Design the outer shell of a stacker's fork. Measure from the pallet's near end, the floor and the fork's centreline. It enters an opening 227.5 mm wide and 100 high, and carries 5.9 kN centred at 600 mm. Inside it, when lowered, lies a fixed leg 129 mm wide and 80 high, 880 long, with a roller 85 mm in diameter and 95 wide at 768. Two 12 mm ribs, centred 76 mm either side, will be welded in to share the bending, with heels on top that start 10 mm behind the pallet's end. The rear meets a plate at 120 mm behind that end. A solid nose, 42 mm deep at its root, closes the front at 1,095. 600 shells a year, for warehouse floors.

The shell must cover a leg and still slip under the pallet's boards, so it is a channel open below, laser-cut from 5 mm S355 and folded twice. Its top is at 90, which leaves 10 under the boards and 5 over the leg. At 188 wide it has about 20 a side in the opening, and room inside for ribs and leg.

Bending ahead of the heels is 5.9 kN × 610 mm = 3.6 kN m. The 63 mm deep channel would see 335 MPa alone; with the ribs it sees 119.

The roller's top is at 85, level with the sheet's underside, so any sag of the fork would make them touch. A window of 92 × 104 mm with rounded corners clears it, well out along the fork where the moment is small. From 960 forward, past the leg's end, the sides slope up to match the nose. The folds have an inside radius of 7.

The part in CadQuery (millimetres):

```python
"""Fork."""

import cadquery as cq

FORK_L = 1182
FORK_W = 188
FORK_H = 63
FORK_TOP = 90
FORK_T = 5
FORK_R = 7
FORK_FOOT = FORK_TOP - FORK_H
TAPER_X = -960
TIP_L = 87
TIP_H = 29
ROLLER_WINDOW = (92, 104)
CARRIAGE_X = (120, 140)
ROLLER_X = -768


def fork_underside(x):
    return FORK_FOOT + (TAPER_X - x) * (FORK_H - TIP_H) / (TAPER_X + FORK_L)


half, start = FORK_W / 2, TIP_L - FORK_L
length = CARRIAGE_X[0] - start

channel = (
    cq.Workplane("XY", origin=(start, 0, FORK_FOOT))
    .box(length, FORK_W - 2 * FORK_T, FORK_H - FORK_T, centered=(False, True, False))
    .faces(">Z").edges("|X").fillet(FORK_R)
)
taper = (
    cq.Workplane("XZ")
    .polyline([(TAPER_X, FORK_FOOT), (start, fork_underside(start)), (start, FORK_FOOT)])
    .close()
    .extrude(half, both=True)
)
window = (
    cq.Workplane("XY", origin=(ROLLER_X, 0, FORK_TOP))
    .rect(*ROLLER_WINDOW)
    .extrude(-FORK_T)
    .edges("|Z").fillet(10)
)

fork = (
    cq.Workplane("XY", origin=(start, 0, FORK_FOOT))
    .box(length, FORK_W, FORK_H, centered=(False, True, False))
    .faces(">Z").edges("|X").fillet(FORK_R + FORK_T)
    .cut(channel)
    .cut(taper)
    .cut(window)
)

result = fork
```
